This part sits on a robot's mast and carries camera, video transmitter, hood and antenna clamp. Datum: the centre of the post's top; the post is 35 mm square, steel, with cables inside. The camera's back stands upright 85 mm forward and has two M3 threads, 20 mm apart and 21 up, with its lead between them. The transmitter, 36 mm square, lies 55 mm behind centre, with M3 screws at opposite corners of a 28 mm square. M4 standoffs for the hood stand 40 mm before and 88 behind. The hood's cheeks are 60 mm apart inside, its roof is 44 mm up, and it ends 110 mm behind. To the left of the post a 30 mm clamp tube leans 18°, its top toward the post, its axis 62 mm away; branches load it here with 690 N sideways. Outdoors; 120 a year.

One bent plate can hold everything. I use 4 mm S235, which welds to the post and the clamp tube and is thick enough for eight turns of M3 thread, so the transmitter needs no nuts.

It is 195 mm long and 59 wide, which leaves 0.5 mm to each cheek of the hood. Both ends are bent up to 43 mm, 1 mm short of the roof. The front one carries the camera, with two 3.4 mm screw holes and a 6 mm port for its lead; the rear one closes the hood.

A lug 22 mm wide reaches sideways to the clamp tube, its end hollowed to 15.2 mm radius. The load acts 32.5 mm from the plate's edge: 690 × 32.5/323 mm³ = 70 MPa.

A 20 mm hole over the post takes the cables and a grommet. Two 4.5 mm holes take the standoffs' screws.

CAD program (CadQuery, mm):

```python
"""Platform. Tapped M3 for the transmitter."""

import cadquery as cq

CLEAR = {3: 3.4, 4: 4.5, 5: 5.5, 6: 6.6, 8: 9, 10: 11}  # clearance holes, ISO 273 medium
HEAD_FRONT, HEAD_REAR, HEAD_W, HEAD_T = -85, 110, 59, 4
GROMMET_HOLE = 20
STANDOFF_L = 40
HOOD_T = 2
STANDOFF_X = (-40, 88)
TRANSMITTER_X = 55
TRANSMITTER_FEET = 28
CAMERA_Z, CAMERA_SCREWS, CAMERA_PORT = 21, 20, 6
ROD_OFF = 62
CLAMP_D = 30
CLAMP_LUG = 22
CLAMP_SADDLE = (CLAMP_D / 2 + 0.2, 1.3)  # radius of the hollow in the lug's end, and its set-back for the lean

HOOD_Z = HEAD_T + STANDOFF_L
TRANSMITTER_SCREWS = [(TRANSMITTER_X + s * TRANSMITTER_FEET / 2, s * TRANSMITTER_FEET / 2) for s in (-1, 1)]


def block(inset, r):
    """The platform's envelope, moved in from its ends and underside, with rounded lower bends."""
    return (
        cq.Workplane("XY")
        .box(HEAD_REAR - HEAD_FRONT - 2 * inset, HEAD_W, top - inset, centered=(False, True, False))
        .edges("|Y and <Z")
        .fillet(r)
        .translate((HEAD_FRONT + inset, 0, inset))
    )


saddle, back = CLAMP_SADDLE
clamp_lug = (
    cq.Workplane("XY")
    .center(0, -ROD_OFF / 2)
    .rect(CLAMP_LUG, ROD_OFF)
    .extrude(HEAD_T)
    .cut(cq.Workplane("XY").center(0, back - ROD_OFF).circle(saddle).extrude(HEAD_T))
)

top = HOOD_Z - HOOD_T / 2  # its ends clear the hood's bends
platform = block(0, 2 * HEAD_T).cut(block(HEAD_T, HEAD_T)).union(clamp_lug)

for spots, d in (([(0, 0)], GROMMET_HOLE), ([(x, 0) for x in STANDOFF_X], CLEAR[4]), (TRANSMITTER_SCREWS, 3)):
    platform = platform.cut(cq.Workplane("XY").pushPoints(spots).circle(d / 2).extrude(HEAD_T))

camera_holes = (
    cq.Workplane("YZ", origin=(HEAD_FRONT, 0, CAMERA_Z))
    .circle(CAMERA_PORT / 2)
    .pushPoints([(-CAMERA_SCREWS / 2, 0), (CAMERA_SCREWS / 2, 0)])
    .circle(CLEAR[3] / 2)
    .extrude(HEAD_T)
)

result = platform.cut(camera_holes)
```
